We need the toothed rail that a travelling robot carriage pulls itself along. The carriage's pinion has module 4, 20° teeth, 30 of them, 38 mm wide. Take its axis as datum: it points into the wall and travels along the beam, 60 mm below your pitch line. A ground shoulder on the beam faces down, 95 mm above the axis, and can take upward thrust. Behind you is a ground vertical seat, 2 mm past the pinion's rear face. It can be tapped at any multiple of 105 mm along a line 80 mm above the axis. The carriage's runner blocks pass in front of you, from 86 mm above the axis upward, and leave 42 mm between their flanges and the seat.

The pinion travels 2,430 mm. Peak pull is 9 kN, either way, many times an hour for two shifts a day. There is coolant mist, and a felt wheel greases the teeth. Position along the beam must not creep. We build 150 a year, and our mills take up to about 3 m.

A 9 kN pull at 20° also lifts the rack with 9 x tan 20° = 3.3 kN. I let the back bear under the shoulder, so the screws don't carry that. The pitch line is 35 mm below the shoulder and the tips are 4 mm lower, which makes the section 39 mm high. It is 39 mm deep too, so it starts as square bar.

222 teeth make 2,790 mm in one piece. That fits the mill, avoids a joint to be matched, and leaves over 170 mm beyond the pinion's axis at each end of travel.

C45 takes induction hardening on the teeth alone. Hardening bends the bar, so back and sides are ground straight afterwards. A sharp top rear edge would ride on the small radius that grinding leaves in the corner between shoulder and seat, and hold the rack off one face or the other by as much as that radius. So this edge has a 1 mm chamfer along its whole length, which clears a radius of up to 1 mm.

Twenty-seven M10 screws at 105 mm clamp it, with heads sunk 12 mm, as the runner blocks pass only 3 mm in front. One 8 mm dowel hole near the middle, between two screws, fixes the position along the beam. It goes right through, so that the rack can guide the drill into the seat behind.

The part in CadQuery (millimetres):

```python
"""Rack. The origin is at its left end, seen from the carriage, on the pitch line (60 above the pinion's axis) and on the rear face. X runs along the beam, Y into the wall, Z up; the teeth point down."""

import math
import cadquery as cq

CLEARANCE = {3: 3.4, 4: 4.5, 5: 5.5, 6: 6.6, 8: 9, 10: 11, 12: 13.5, 16: 17.5, 20: 22}  # ISO 273 medium
COUNTERBORE = {5: 10, 6: 11, 8: 15, 10: 18, 12: 20, 16: 26, 20: 36}

PINION_MODULE, PINION_TEETH = 4, 30
BEAM_X = (-2070, 2370)
GUIDE_PITCH = 105
STRIP_PITCHES = 42
STRIP_LONG, STRIP_X = STRIP_PITCHES * GUIDE_PITCH, sum(BEAM_X) / 2
PINION_AT = (530, 49)
RACK_TEETH, RACK_SIZE = 222, 39
RACK_PITCH = math.pi * PINION_MODULE
RACK_LONG = RACK_TEETH * RACK_PITCH
RACK_X = PINION_AT[0] - 112 * RACK_PITCH
RACK_Z = PINION_AT[1] + PINION_MODULE * PINION_TEETH / 2  # pitch line
STRIP_SPOTS = [(k + 0.5) * GUIDE_PITCH - STRIP_LONG / 2 for k in range(STRIP_PITCHES)]
SCREW_X = [STRIP_X + x for x in STRIP_SPOTS]
RACK_SCREW_Z, RACK_DOWEL_X = RACK_Z + 20, 3 * GUIDE_PITCH
RACK_DOWEL = (STRIP_X + RACK_DOWEL_X, RACK_SCREW_Z)  # near the rack's middle; the seat behind is drilled and reamed through the rack, once that is screwed on
RACK_SCREWS = [(x, RACK_SCREW_Z) for x in SCREW_X if 0 < x - RACK_X < RACK_LONG]

m, slope = PINION_MODULE, math.tan(math.radians(20))
mouth, root = RACK_PITCH / 4 + m * slope, RACK_PITCH / 4 - 1.25 * m * slope

profile = [(0, RACK_SIZE - m), (0, 1.25 * m)]
for k in range(RACK_TEETH):
    left, right = k * RACK_PITCH, (k + 1) * RACK_PITCH
    profile += [(left + root, 1.25 * m), (left + mouth, -m), (right - mouth, -m), (right - root, 1.25 * m)]
profile += [(RACK_LONG, 1.25 * m), (RACK_LONG, RACK_SIZE - m)]

rack = (
    cq.Workplane("XZ")
    .polyline(profile)
    .close()
    .extrude(RACK_SIZE)
    .edges(">Z and >Y")
    .chamfer(1)  # the top rear edge clears the radius in the corner between shoulder and seat
)

# Screw and dowel holes, from the front face
rack = (
    rack.copyWorkplane(cq.Workplane("XZ", origin=(-RACK_X, -RACK_SIZE, -RACK_Z)))
    .pushPoints(RACK_SCREWS)
    .cboreHole(CLEARANCE[10], COUNTERBORE[10], 12)
    .copyWorkplane(cq.Workplane("XZ", origin=(-RACK_X, -RACK_SIZE, -RACK_Z)))
    .pushPoints([RACK_DOWEL])
    .hole(8)
)

result = rack
```
